We need the back of the head for a desk robot, 20,000 a year. Use the face plane as datum: x right, v up the face, both from its centre, and depth behind it, in mm.

- The face frame closes the front. It is egg-shaped, 130 × 170, and brings two ST2.9 screws at x ±36, v 51, seating on tips at depth 28.
- The body meets the head on the plane v −2, about 80 deep there. Its wall is 2.8, with a lip 3 high and 1.35 thick on the inner half. Two ST2.9 screws at x ±8, v 6 come through the face opening and a 2.4 thick lug of the body onto tips at depth 67.5.
- A microphone board lies under the crown at v 72.5, held by two ST2.2 screws at x ±8, depth 17. Its four microphones, at x ±15, depths 10 and 24, listen upward through a gasket 1.55 thick when squeezed. Sound up to 8 kHz must reach them.
- Their 2.6 cable runs down the back and must not rattle.
- Lifting load: 10 N.

All the large screws point into the head from the face, so I let the moulding draw the same way, square to the face. The wall is 2.8 mm ABS, and the 6 mm bosses at brow and nape grow from it toward the opening.

At the seam the inner half of the wall is cut back by 3.2 mm. The remaining 1.35 mm laps outside the body's lip with 0.1 mm of play, so the joint shows as one fine line.

The microphone features point up the face, across the draw, and need slides from inside and outside. Each port has a flat seat for the gasket. The hole is 1 mm wide for only 2.5 mm, then opens outward from 1.6 mm, because a long narrow port would resonate lower, inside the 8 kHz band. That has to be measured.

Two pairs of jaws at x 22 pinch the cable against rattle.

CAD program (FreeCAD, mm):

```python
"""Head shell, in the robot's axes: x right, y to the back, z up from the table.

The brief's datum is the plane FACE, which leans back 35 degrees: its y is v, and depth runs along its -z.
"""

import math

import FreeCAD as App
import Part
from FreeCAD import Vector


def sin(degrees):
    return math.sin(math.radians(degrees))


def cos(degrees):
    return math.cos(math.radians(degrees))


def tan(degrees):
    return math.tan(math.radians(degrees))


def pair(x, *ys):
    return [(side * x, y) for y in ys for side in (-1, 1)]


X, Z = Vector(1, 0, 0), Vector(0, 0, 1)
WALL, RIB, DRAFT = 2.8, 1.3, 1
BOSS = 6
PILOT = 2.3
SMALL_BOSS = 4.6
SMALL_PILOT = 1.75
SCREW_L = 9.5
HEM_R = 80
HEM_Z = 25
LEAN, FACE_Y, FACE_Z = 35, -5, 156
RIM_A, RIM_B, EGG = 65, 85, 0.055  # the face is an egg, narrower toward the brow
FACE = App.Placement(Vector(0, FACE_Y, FACE_Z), App.Rotation(X, 90 - LEAN))
CHIN, BROW = (FACE.multVec(Vector(0, v, 0)) for v in (-RIM_B, RIM_B))
SKIN = [  # hoops that fan from the hem to the face: front y, z; back y, z; half width
    (-HEM_R, HEM_Z, HEM_R, HEM_Z, HEM_R),
    (-77, 34, 77, 34, 77),
    (-72, 43, 72, 43, 72),
    (-65.5, 53, 65.5, 54, 65),
    (-59, 63, 59, 67, 58),
    (-54, 71, 56, 82, 53.5),
    (-51.5, 76.5, 58, 101, 54),
    (-51, 79.5, 65, 125, 57.5),
    (-51.2, 81.5, 73, 152, 60.7),
    (-51.7, 83, 75, 179, 62.8),
    (-52.4, 84.3, 68, 200.5, 64.1),
    (-53.1, 85.4, 56.5, 215, 64.7),
    (CHIN.y, CHIN.z, BROW.y, BROW.z, RIM_A),
]
EYE_V = -2
SEAM = App.Placement(FACE.multVec(Vector(0, EYE_V, 0)), App.Rotation(X, -LEAN))  # body to head shell
LAP, LAP_PLAY = 3, 0.1
NAPE_SCREWS, NAPE_DEPTH = pair(8, 6), 67.5  # they tie head shell and body at the back of the seam, placed in the plane FACE
NAPE_T = 2.4
CABLE_JAWS, MIC_CABLE_D = [(22, 18, 61), (22, 38, 54)], 2.6  # in the head shell: x, y, and depth of their tips behind the face
BROW_SCREWS, BROW_WELL = pair(36, 51), 28
MIC_V, MIC_BEHIND, MIC_DEPTH = 72.5, 17, 12
MIC = App.Placement(FACE.multVec(Vector(0, MIC_V, -MIC_BEHIND)), App.Rotation(X, 180 - LEAN))
MIC_PORTS, MIC_SCREWS, MIC_PORT_D, MIC_PORT_L = pair(15, -7, 7), pair(8, 0), 1, 2.5
MIC_GAP = 1.55


def posts(places, root, tip, d, on, draft=DRAFT / 2):
    """Round bosses (or cored holes) from z = root to z = tip, d across at the tip and drafted toward the root."""
    height, radii = abs(tip - root), (d / 2 + abs(tip - root) * tan(draft), d / 2)
    if tip < root:
        radii = radii[::-1]
    axis = on.Rotation.multVec(Z)
    solids = []
    for x, y in places:
        base = on.multVec(Vector(x, y, min(root, tip)))
        if draft:
            solids.append(Part.makeCone(radii[0], radii[1], height, base, axis))
        else:
            solids.append(Part.makeCylinder(d / 2, height, base, axis))
    return solids


def holes(places, start, end, d, on):
    return posts(places, start, end, d, on, 0)


def pilots(shape, places, mouth, depth, d, on):
    """Cored pilot holes with draft and a lead-in; a positive depth goes toward +z."""
    shape = shape.cut(posts(places, mouth, mouth + depth, d - abs(depth) * tan(DRAFT / 2), on))
    return shape.cut(posts(places, mouth, mouth + math.copysign(0.5, depth), d, on, 35))


def block(at, length, width, height, draft=DRAFT / 2):
    """A drafted rib, lug or pocket with its root at a placement."""
    wires = []
    for z in (0, height):
        a, b = length / 2 - z * tan(draft), width / 2 - z * tan(draft)
        corners = [(-a, -b), (a, -b), (a, b), (-a, b), (-a, -b)]
        wires.append(Part.makePolygon([at.multVec(Vector(x, y, z)) for x, y in corners]))
    return Part.makeLoft(wires, True, True)


def egg(angle, share=1.0):
    """How much of an ellipse's width is left at this angle from the brow."""
    return 1 - share * EGG * cos(angle) * (1 + cos(angle)) / 2


def ring(points):
    curve = Part.BSplineCurve()
    curve.interpolate(Points=points, PeriodicFlag=True, Parameters=[float(i) for i in range(len(points) + 1)])
    return Part.Wire([curve.toShape()])


def hoop(k, inset):
    """Row k of the skin, an ellipse that turns into the face's egg above the waist, drawn in so far that the wall to the outside is inset thick."""
    rows = [(Vector(0, r[0], r[1]), Vector(0, r[2], r[3]), r[4]) for r in SKIN]
    (front, back, half), before, after = rows[k], rows[max(k - 1, 0)], rows[min(k + 1, len(rows) - 1)]
    along = (back - front).normalize()
    up, runs = X.cross(along), [after[i] - before[i] for i in (0, 1)]
    front = front + along * (inset / Vector(runs[0]).normalize().dot(up))
    back = back - along * (inset / Vector(runs[1]).normalize().dot(up))
    half -= inset * math.hypot(1, (after[2] - before[2]) / ((runs[0] + runs[1]) * 0.5).dot(up))
    centre, across = (front + back) * 0.5, Vector(-half, 0, 0)
    share = max(0, 2 * k / (len(rows) - 1) - 1)
    return ring([centre + (back - centre) * cos(a) + across * (sin(a) * egg(a, share)) for a in range(0, 360, 15)])


def skin(inset=0.0):
    """Body and head as one solid."""
    return Part.makeLoft([hoop(k, inset) for k in range(len(SKIN))], True, False, False, 8)


def above_seam(offset=0.0):
    """All the space of the head above the seam, or above a plane offset from it."""
    return Part.makeCylinder(200, 200, SEAM.multVec(Vector(0, 0, offset)), SEAM.Rotation.multVec(Z))


rebate = skin(WALL / 2 - LAP_PLAY / 2).cut(above_seam(LAP + 2 * LAP_PLAY))

room = skin(WALL)
room = room.cut(posts(BROW_SCREWS, -50, -BROW_WELL, BOSS, FACE))
room = room.cut(posts(NAPE_SCREWS, -NAPE_DEPTH - 12, -NAPE_DEPTH, BOSS, FACE))
for x, v, tip in CABLE_JAWS:
    for side in (-1, 1):
        root = Vector(x + side * (MIC_CABLE_D + RIB) / 2, v, -tip - 12)
        room = room.cut(block(FACE * App.Placement(root, App.Rotation()), RIB + 0.2, 6, 12))
room = room.cut(posts(MIC_PORTS, -MIC_DEPTH, -MIC_GAP, 5.5, MIC, DRAFT))
room = room.cut(posts(MIC_SCREWS, -MIC_DEPTH, 0, SMALL_BOSS, MIC, DRAFT))

shell = skin().cut(room).cut(rebate).common(above_seam())
shell = pilots(shell, BROW_SCREWS, -BROW_WELL, -14, PILOT, FACE)
shell = pilots(shell, NAPE_SCREWS, -NAPE_DEPTH, NAPE_T - SCREW_L - 0.6, PILOT, FACE)
shell = pilots(shell, MIC_SCREWS, 0, -6, SMALL_PILOT, MIC)
shell = shell.cut(posts(MIC_PORTS, -MIC_DEPTH, -MIC_GAP - MIC_PORT_L, MIC_PORT_D + 0.6, MIC, 3))
shell = shell.cut(holes(MIC_PORTS, -MIC_GAP - MIC_PORT_L, 0, MIC_PORT_D, MIC))

result = shell
Part.show(result)
```
